Twelve M12 screws bolt a cast aluminium robot link to its reducer. Design the piece between the screw heads and the casting.

- Screws: on a 102 mm circle, the first at 15°, with 18 mm heads. Each is tightened to 45 kN.
- The casting's machined floor is flat and 126 mm across, with a raised edge round it.
- A cable tube's flange, 76 mm across, sits on the same floor in the middle and must stay free.
- The casting should see no more than about 150 MPa under the clamping force.
- The joint holds by friction and reverses under load, so the preload must last.
- Closed, dry room inside the link.
- Needed: 300 a year.

Straight on the aluminium, each head would bear on the area between 18 and 13.5 mm diameter, 111 mm². That is 45,000 / 111 ≈ 400 MPa: the casting would yield and the preload fade.

One ring under all the heads shares the force. It is 125 mm outside and 79 mm inside, so it drops into the floor with 0.5 mm to spare and clears the tube's flange by 1.5 mm. Less its twelve 13.5 mm holes it covers about 5,650 mm², and the mean pressure falls to 12 × 45,000 / 5,650 ≈ 96 MPa.

It is 4 mm thick. The force spreads from 18 mm to about 26 mm through that, which nearly meets the next screw's, 26.4 mm away. Single washers that wide would not fit: they would reach 51 + 13 = 64 mm from the middle, and the floor's raised edge stands at 63 mm.

C45 plate is hard enough under the heads, and laser cutting gives the finished outline.

CAD program (CadQuery, mm):

```python
"""Large clamp ring."""

import cadquery as cq

out_circle = 102
out_n = 12
out_clearance = 13.5  # M12
spot = 126
CLAMP_RING_T = 4


def clamp_ring():
    """Spreads the preload of a reducer's output screws over the casting."""
    return (
        cq.Workplane("XY")
        .circle((spot - 1) / 2)
        .circle((2 * out_circle - spot + 1) / 2)
        .extrude(CLAMP_RING_T)
        .polarArray(out_circle / 2, 180 / out_n, 360, out_n)
        .circle(out_clearance / 2)
        .cutThruAll()
    )


result = clamp_ring()
```
